In a vacuum cleaner, a thin stainless tube hangs around a filter cartridge to keep whirling grit off it. This part sits in the tube's open foot and holds it to the cartridge. From the common axis outward: an M8 rod, a sealing washer 25 mm across above, a wing nut with a 16 mm seat below, the cartridge's foot 140 mm across, and the tube's bore of 164 mm. The tube weighs 0.6 kg and is only centred at its top. Air rises between cartridge and tube at 1.5 m³/min and should stay below 5 m/s, and dust rapped off the filter must fall out past this part. Truck shocks reach 2 g. Forty are needed yearly.

Air up and dust down both want an open foot, so I use a hub with three thin arms. It is one flat piece of 2 mm 304, laser-cut and welded into the tube at the arms' tips.

The ring between cartridge and tube has 5,730 mm². Three arms of 12 mm cover about 430 of it, and 0.025 m³/s through the rest makes 4.7 m/s.

The wing nut's force goes straight through the 40 mm hub into the washer, so the arms carry only the tube. At 2 g that is 12 N, or 4 N an arm. Over 62 mm of free length it gives 4 × 62 / 8 = 31 MPa at the hub.

The tips lie on a circle of 163.8 mm, 0.1 mm inside the bore all round, which centres the piece for welding. The middle hole is 9 mm, so it slips over the rod without a search.

The model, in FreeCAD:

```python
"""Shroud spider. Welded into the shroud's foot; the cartridge's wing nut clamps it."""

import math

import FreeCAD as App
import Part
from FreeCAD import Vector

CLEAR = {3: 3.4, 4: 4.5, 5: 5.5, 6: 6.6, 8: 9}  # ISO 273 clearance holes
SHROUD_D = 166
SHROUD_T = 1
SPIDER_T = 2
SPIDER_HUB = 40
SPIDER_ARM = 12

r = SHROUD_D / 2 - SHROUD_T - 0.1

# One arm along +x, its end rounded to the shroud's bore
y = SPIDER_ARM / 2
x = math.sqrt(r**2 - y**2)
sides = Part.makePolygon([Vector(x, y, 0), Vector(0, y, 0), Vector(0, -y, 0), Vector(x, -y, 0)])
end = Part.Arc(Vector(x, -y, 0), Vector(r, 0, 0), Vector(x, y, 0)).toShape()
arm = Part.Face(Part.Wire(sides.Edges + [end])).extrude(Vector(0, 0, SPIDER_T))
arms = [arm.rotated(Vector(0, 0, 0), Vector(0, 0, 1), angle) for angle in (0, 120, 240)]

hub = Part.makeCylinder(SPIDER_HUB / 2, SPIDER_T)
spider = hub.multiFuse(arms).removeSplitter()
spider = spider.cut(Part.makeCylinder(CLEAR[8] / 2, SPIDER_T + 2, Vector(0, 0, -1)))

result = spider
Part.show(result)
```
